Where a motor's power lead enters the housing, the joint under its cable block has to hold out water jets (IP65) at up to 112 °C, and the four 1.9 mm cores, lying side by side over 8.2 mm, must not chafe on the metal. Seen from the block's centre, the footprint is 22 x 25 mm with 1 mm corners; two round stops, 4.8 mm across, sit at (±7.4, 2.5) mm and hold the block 1.0 mm off a flat face; and the cores cross the housing's wall, about 3 mm thick, through a 12 x 5.2 mm slot centred at (0, 9) mm. One goes into each of 100,000 motors a year.

Two jobs meet at one slot, sealing the face and lining the edge, so a single moulding does both and nothing can be left out at the bench. Nitrile ages quickly at 112 °C; silicone does not.

The sheet is 1.3 mm thick. The stops close the gap to 1.0 mm, so it is squeezed by 23% however hard the screws are turned. Its outline stays 0.1 mm inside the block's edge, and two 4.8 mm holes fit round the stops, which also place it.

A bush 3 mm long hangs from the sheet into the slot. It is 0.05 mm smaller all round, with a slight taper so it goes in by hand. Its wall is 0.75 mm, which leaves an opening of 10.4 x 3.6 mm for the cores. They then touch rubber through the whole wall.

CAD program (CadQuery, mm):

```python
"""Power gasket."""

import cadquery as cq

WIRE_SLOT_L, WIRE_SLOT_W, WIRE_SLOT_Z = 12, 5.2, 91.5
SHELL_DRAFT = 1
POWER_BLOCK, POWER_BLOCK_AT = (22, 25, 15), 82.5
POWER_SCREWS = [(-7.4, 2.5), (7.4, 2.5)]
BLOCK_R = 1
STOP_D = 4.8
GASKET_T = 1.3
BUSH_T, BUSH_L = 0.8, 3


size = POWER_BLOCK
screws = POWER_SCREWS
way_at = WIRE_SLOT_Z - POWER_BLOCK_AT
way_size = (WIRE_SLOT_L, WIRE_SLOT_W)


def opening(inset):
    length, width = (side - 2 * inset for side in way_size)
    return cq.Workplane("XY").center(0, way_at).slot2D(length, width)


gasket = (
    cq.Workplane("XY")
    .rect(size[0] - 2 * 0.1, size[1] - 2 * 0.1)
    .extrude(GASKET_T)
    .edges("|Z")
    .fillet(BLOCK_R)
    .cut(cq.Workplane("XY").pushPoints(screws).circle(STOP_D / 2).extrude(GASKET_T))
    .union(opening(0.05).extrude(-BUSH_L, taper=SHELL_DRAFT))
    .cut(opening(BUSH_T).extrude(BUSH_L, both=True))
)

result = gasket
```
